This housing turns on the robot's base and carries the lower arm. Datum: the upright axis and the seating face, z up, y to the left.

- Below: a turntable disc, 144 mm across; six M5 screws from beneath on a 128 circle, the first at 30 degrees; a 5 mm pin at (64, 0).
- Base: 190 across, its top at z = -4; a box behind it reaches z = -16. Keep dirt out of that joint.
- Arm axis: level along y, at z = 114.
- Reducer: flange 107, pilot 80, eight M5 on a 96 circle, output face at y = 59. Its hub takes the shaft to 17 mm past the flange's back.
- Motor in line with it: 60 square, 118 long, pilot 50, four M5 on a 70 circle, shaft 30 long.
- Right: a 100 x 116 x 8 bearing, its inner side at y = -58.
- The arm's cheeks swing past at y = ±57. A beam joins them; its rubber stops pass 64 mm from the arm axis, and past ±110 degrees they land on this housing, 48 mm in front of that axis or behind it.
- Turning stop: an M8 screw from beneath at (80, 0), whose head meets a lug in the base 2.4 degrees past ±165.
- Zero pins of 4 mm: one down into the rear box at (-115, 0), one along y into the left cheek, 62 mm below the arm axis.
- Cables rise at (-58, 0) and leave on the right.

Tilt at the seat: 400 N m. 300 a year.

A hollow body with a cable way, a drum and a skirt suits sand casting. At 300 a year a pattern and one core pay where a steel die wouldn't. The material is A356, with the seats milled and the rest painted.

The drum is 120 across and ends at y = ±55, 2 mm inside the cheeks. Motor and reducer share one web. The shaft is 30 long and the hub takes 17, so the web is 13 thick. On the right the drum continues as a 100 mm spigot for the bearing, bored to 90 so that the motor and cables pass.

The neck is nearly square, about 96 x 98 outside, with a core of 80 x 82. At 400 N m it stays under 10 MPa. Each M5 screw below takes 400 / (3 x 0.064) = 2.1 kN, so each has its own boss.

The 240 mm skirt reaches down to z = -10. It overlaps the base by 6 mm and passes 6 mm above the rear box.

The part in build123d (millimetres):

```python
"""Shoulder. Here z counts from the base's foot, so the seating face is at z = 176."""

import math
from collections import namedtuple
from functools import cache
from build123d import *

CUT = Mode.SUBTRACT
WAY = {"x": Vector(1, 0, 0), "y": Vector(0, 1, 0), "z": Vector(0, 0, 1)}
CENTRE = [(0, 0)]
DRAFT = 1.2  # of castings and mouldings, degrees
LEAN = math.tan(math.radians(DRAFT))
LEAD_IN = 0.5


def plane(axis, at):
    return {"x": Plane.YZ.offset(at), "y": Plane.XZ.offset(-at), "z": Plane.XY.offset(at)}[axis]


def spot(axis, at, point=(0, 0)):
    return plane(axis, at).from_local_coords(point)


def polar(diameter, count, start=0.0, centre=(0, 0)):
    turns = [math.radians(start + 360 * k / count) for k in range(count)]
    return [(centre[0] + diameter / 2 * math.cos(t), centre[1] + diameter / 2 * math.sin(t)) for t in turns]


def about(centres, points):
    return [(a + u, b + v) for a, b in centres for u, v in points]


def both(size):
    return -size, size


def outline(corners):
    """A polygon; a third number at a corner is its radius."""
    with BuildSketch() as shape:
        Polygon(*[c[:2] for c in corners], align=None)
        for u, v, radius in (c for c in corners if len(c) == 3):
            fillet(shape.vertices().sort_by_distance((u, v, 0))[0], radius)
    return shape.sketch


def oblong(u0, u1, v0, v1, radius=0.0):
    with BuildSketch() as shape:
        with Locations(((u0 + u1) / 2, (v0 + v1) / 2)):
            if radius:
                RectangleRounded(abs(u1 - u0), abs(v1 - v0), radius)
            else:
                Rectangle(abs(u1 - u0), abs(v1 - v0))
    return shape.sketch


def slab(sketch, axis, start, end, mode=Mode.ADD):
    return extrude(plane(axis, start) * sketch, abs(end - start), dir=WAY[axis] * (end - start), mode=mode)


def turned(axis, profile, points=CENTRE, mode=Mode.ADD):
    """Revolves a profile of (diameter, place along the axis) about each of the points."""
    section = Plane.XZ * outline([(p[0] / 2, *p[1:]) for p in profile])
    solid = Solid.revolve(section.face(), 360, Axis.Z)
    return add([Location(Plane(spot(axis, 0, p), plane(axis, 0).x_dir, WAY[axis])) * solid for p in points], mode=mode)


def rods(diameter, axis, start, end, points=CENTRE, mode=Mode.ADD, draft=False):
    tip = diameter + 2 * LEAN * abs(end - start) * -draft
    return turned(axis, [(0, start), (diameter, start), (tip, end), (0, end)], points, mode)


def holes(diameter, axis, start, end, points=CENTRE):
    return rods(diameter, axis, start, end, points, CUT)


def seat(diameter, axis, mouth, floor, points=CENTRE):
    """A bore with a lead-in at its mouth."""
    step = math.copysign(LEAD_IN, floor - mouth)
    return turned(axis, [(0, mouth), (diameter + 2 * LEAD_IN, mouth), (diameter, mouth + step), (diameter, floor), (0, floor)], points, CUT)


def tapered(shape, axis, start, end, inset=0.0, radius=0.0):
    """An outline drawn along the axis with draft, and with its far edge rounded."""
    with BuildPart() as solid:
        extrude(plane(axis, start) * shape(inset), abs(end - start), dir=WAY[axis] * (end - start), taper=DRAFT)
        if radius:
            fillet(solid.faces().sort_by(Axis((0, 0, 0), WAY[axis] * (end - start)))[-1].edges(), radius)
    return solid.part


def rectangle(u0, u1, v0, v1, radius):
    return lambda inset=0.0: oblong(u0 + inset, u1 - inset, v0 + inset, v1 - inset, max(radius - inset, 1.5))


PILOT_PLAY = 0.03
ZERO_HOLE = 4 + PILOT_PLAY  # a pin of 4 goes through two links where their axis is at zero
SHOULDER_BEARING = (100, 116, 8)
Servo = namedtuple("Servo", "name side length pilot bolts screw shaft reach bore grams")
SERVO_400 = Servo("AC servo motor 400 W, 1.27 N m, 3000 rpm, 6000 at most, 60 flange, brake 1.3 N m, absolute encoder", 60, 118, 50, polar(70, 4, 45), 5, 14, 30, 0, 1650)
Reducer = namedtuple("Reducer", "name ratio flange thick bolts screw body top output face taps tap pilot back spline deck shaft shaft_end grams")
REDUCER_25 = Reducer("strain wave reducer, unit 25, 120 to 1, 67 N m, crossed roller bearing", 120, 107, 10, polar(96, 8), 5, 86, 42, 66, 46, polar(48, 8), 6, 80, 4, 63, 30, 14, 17, 1500)
SHOULDER_Z = 290
WALL = 5
SKIN = 1.5
WEB = 13  # between the arm axis's motor and reducer
MOTOR_SPOT = 86
SWING_BOLTS, STOP_R, ZERO_1 = polar(128, 6, 30), 80, [(-115, 0)]
SWING_D = 144
SWING_TOP = 176
SWING_PIN = (5, [(64, 0)])
SKIRT_D, SKIRT_LOW, SKIRT_RIM, CONE_D, CONE_TOP, SCOOP = 240, 166, 179, 126, 206, 199
DRUM_D, DRUM_HALF, AXIS_2 = 120, 55, [(0, SHOULDER_Z)]
NECK = [(194, 72, 62, 2.2), (206, 58, 53, 3), (217, 50, 50, 4.5), (230, 48, 49, 6), (254, 48, 49, 6), (278, 48, 49, 6)]  # z, half length, half width, fullness
RING_D, RING_LOW, SEAT_2, BLIND_2, SPIGOT_2, SPIGOT_BORE = 174, SWING_TOP - 3, 13, 12.5, -58, 90
SKIRT_PAD, SKIRT_MARK, ZERO_2 = (-9, 9, SKIRT_LOW + 1.5, SKIRT_RIM - 2, 2), [(0, 172)], [(0, -62)]


def squircle(a, b, power):
    turns = [k * math.pi / 16 for k in range(32)]
    reach = [(abs(math.cos(t)) ** power + abs(math.sin(t)) ** power) ** (-1 / power) for t in turns]
    return Wire(Edge.make_spline([Vector((a - 1.5 * LEAN * b * r * abs(math.sin(t))) * r * math.cos(t), b * r * math.sin(t)) for r, t in zip(reach, turns)], periodic=True, parameters=list(range(33))))


@cache
def shoulder_outside():
    with BuildPart() as body:
        turned("z", [(0, SKIRT_LOW), (SKIRT_D, SKIRT_LOW), (SKIRT_D, SKIRT_RIM + 1, 4), (CONE_D, CONE_TOP), (0, CONE_TOP + 6)])
        for side in both(1):  # the cone is flattened under the lower arm's cheeks
            slab(outline([(side * 46, SCOOP + 1.5), (side * 120, SCOOP - 1), (side * 120, 230), (side * 46, 230)]), "x", *both(SKIRT_D / 2), CUT)
        add(tapered(rectangle(*SKIRT_PAD), "y", SKIRT_D / 2 - 2, SKIRT_D / 2 + 1.5))
        add(Solid.make_loft([Pos(0, 0, z) * squircle(a, b, power) for z, a, b, power in NECK]))
        end = DRUM_D - 2 * LEAN * DRUM_HALF
        turned("y", [(0, -DRUM_HALF), (end, -DRUM_HALF, 2), (DRUM_D, 0), (end, DRUM_HALF, 2), (0, DRUM_HALF)], AXIS_2)
    return body.part


@cache
def shoulder_room(past=1.0, stock=0.0):
    inside, back = SKIRT_D - 2 * WALL, SEAT_2 - WEB - SKIN
    with BuildPart() as room:
        turned("z", [(0, SKIRT_LOW - past), (inside, SKIRT_LOW - past), (inside, SKIRT_RIM - 3, 3), (RING_D, 188.5, 3), (RING_D, RING_LOW - stock), (SWING_D - 8, RING_LOW - stock), (SWING_D - 8, 193, 3), (0, 193)])
        rods(16, "z", RING_LOW - stock, 195, SWING_BOLTS + SWING_PIN[1], CUT)
        rods(10, "z", SKIRT_LOW - past, SKIRT_RIM, ZERO_1, CUT)
        slab(outline([(-62, 190), (62, 190), (52, 200), (42, 212), (42, 224), (-42, 224), (-42, 212), (-52, 200)]), "y", -22, 22)
        slab(oblong(-40, 40, -41, 41, 20), "z", 190, 262)
        rods(DRUM_D - 2, "y", back, DRUM_HALF, AXIS_2, CUT)
        turned("y", [(0, back), (108, back, 4), (108, -47), (SPIGOT_BORE, -51), (SPIGOT_BORE, SPIGOT_2 - 8 - past), (0, SPIGOT_2 - 8 - past)], AXIS_2)
        rods(SERVO_400.pilot - 6, "y", back - 1, SEAT_2 + 3, AXIS_2)
        rods(REDUCER_25.flange - 3, "y", SEAT_2 + SKIN, DRUM_HALF + past, AXIS_2)
    return room.part


def spigot(bearing, root, shoulder, centre):
    """A bearing's seat on the arm's right side, with its shoulder and a gap for retaining compound."""
    bore, _, width = bearing
    fit = bore - PILOT_PLAY
    turned("y", [(0, root), (bore + 4, root), (bore + 4, shoulder), (fit, shoulder), (fit, shoulder - width + LEAD_IN), (fit - 1, shoulder - width), (0, shoulder - width)], centre)


with BuildPart() as shoulder:
    add(shoulder_outside())
    spigot(SHOULDER_BEARING, -DRUM_HALF, SPIGOT_2, AXIS_2)
    add(shoulder_room(), mode=CUT)
    seat(SWING_D, "z", RING_LOW, SWING_TOP)
    holes(5, "z", SWING_TOP, SWING_TOP + 12, SWING_BOLTS)
    seat(SWING_PIN[0] + PILOT_PLAY, "z", SWING_TOP, SWING_TOP + 8, SWING_PIN[1])
    holes(8, "z", RING_LOW, RING_LOW + 20, [(STOP_R, 0)])
    holes(ZERO_HOLE, "z", SKIRT_LOW, SCOOP, ZERO_1)
    holes(ZERO_HOLE, "y", DRUM_HALF, 36, about(AXIS_2, ZERO_2))
    holes(3, "y", SKIRT_D / 2 + 2, SKIRT_D / 2 - 2, SKIRT_MARK)
    holes(REDUCER_25.flange + 1, "y", DRUM_HALF, SEAT_2, AXIS_2)
    seat(REDUCER_25.pilot, "y", SEAT_2, SEAT_2 - REDUCER_25.back - 0.5, AXIS_2)
    seat(SERVO_400.pilot, "y", SEAT_2 - WEB, SEAT_2, AXIS_2)
    holes(MOTOR_SPOT, "y", SEAT_2 - WEB - 3, SEAT_2 - WEB, AXIS_2)
    holes(REDUCER_25.screw, "y", SEAT_2, SEAT_2 - BLIND_2, about(AXIS_2, REDUCER_25.bolts))
    holes(SERVO_400.screw, "y", SEAT_2, SEAT_2 - WEB, about(AXIS_2, SERVO_400.bolts))

result = shoulder.part
```
